On a laser cutting head, the focus is set by hand by sliding a tube that carries the lens and, below it, the nozzle. 400 of these tubes are needed a year.

Datum: the lower end of the fixed sleeve that the tube slides in.
- Sleeve bore 25 mm, 65 mm long, closed above by a shelf.
- An M4 thumb screw through the sleeve's side, 10 mm up, clamps the tube.
- The tube's lower face must travel from 63.5 to 23.5 mm below the datum and stop at both ends.
- A nozzle screws in from below with M22 x 1, 6 mm deep, and seats on the lower face.
- The lens, 20 mm across and 2 mm thick, has its underside 13 mm above that face. An M22 x 1 ring, 4 mm thick with a 2 mm nose, holds it from below.
- The beam is up to 15 mm wide.

Everything here is concentric, so the tube is turned from 6061-T6, light for a moving head. It is 24.94 mm outside, for an easy slide in the 25 mm sleeve.

Its length is 83 mm. At the lowest setting 19.5 mm remains in the sleeve, and at the highest the top stays 5.5 mm short of the shelf.

From below, an M22 x 1 thread 11.5 mm deep takes first the lens ring and then the nozzle. Above it, a 20.2 mm seat ends in a shoulder 15 mm up, so the lens is held with its underside at 13 mm. The 17 mm bore beyond passes the 15 mm beam and leaves a 1.6 mm ledge for the lens.

A flat is milled along one side, about 1 mm deep and 44 mm long. The 4 mm thumb screw bears on it, so clamping marks never jam the slide. The flat's ends stop the screw after exactly 40 mm. Red anodising finishes it.

CAD program (FreeCAD, mm):

```python
"""Lens tube. The thumb screw bears on its flat, whose ends stop the focus travel.

The origin is the middle of the tube's lower face, z up; the datum, the sleeve's lower end, lies 23.5 to 63.5 above it.
"""

import FreeCAD as App
import Part
from FreeCAD import Vector

SIDES = (-1, 1)  # left and right
LEAD_IN = 0.5
DECK_Z = 802
MESH_T = 1.5
LASER_Z = 995
BLOCK_REACH = 23
HEAD_SHELF = (50, 8)
SLEEVE_L = 65
THUMB_UP = 10
LENS_TUBE_D, LENS_TUBE_L, LENS_THREAD, LENS_D, LENS_T, LENS_UP = 25, 83, 22, 20, 2, 13
LENS_TUBE_FIT, FOCUS_FLAT_OFF, LENS_TUBE_BORE, LENS_SEAT_D, LENS_THREAD_L = LENS_TUBE_D - 0.06, 11.5, 17, LENS_D + 0.2, LENS_UP - 1.5
NOZZLE_L = 30
NOZZLE_GAP = 8
FOCUS_RANGE = (-6, 34)
SHELF_Z = LASER_Z - BLOCK_REACH - HEAD_SHELF[1]
LENS_TUBE_Z = DECK_Z + MESH_T + NOZZLE_GAP + NOZZLE_L
THUMB_Z = SHELF_Z - SLEEVE_L + THUMB_UP
FOCUS_FLAT = [THUMB_Z - LENS_TUBE_Z - reach + s * 2 for s, reach in zip(SIDES, FOCUS_RANGE[::-1])]


def round_edge(part, radius, z):
    """The round edge of this radius at this height."""
    return [e for e in part.Edges if isinstance(e.Curve, Part.Circle) and abs(e.Curve.Radius - radius) < 1e-3 and abs(e.Curve.Center.z - z) < 1e-3]


part = Part.makeCylinder(LENS_TUBE_FIT / 2, LENS_TUBE_L)
for d, depth in ((LENS_TUBE_BORE, LENS_TUBE_L), (LENS_SEAT_D, LENS_UP + LENS_T), (LENS_THREAD - 1, LENS_UP + 0.5), (LENS_THREAD, LENS_THREAD_L)):
    part = part.cut(Part.makeCylinder(d / 2, depth))
part = part.makeChamfer(LEAD_IN, round_edge(part, LENS_TUBE_FIT / 2, LENS_TUBE_L))
part = part.cut(Part.makeBox(
    LENS_TUBE_D, LENS_TUBE_D, FOCUS_FLAT[1] - FOCUS_FLAT[0],
    Vector(-LENS_TUBE_D / 2, -FOCUS_FLAT_OFF - LENS_TUBE_D, FOCUS_FLAT[0])))

result = part.removeSplitter()
Part.show(result)
```
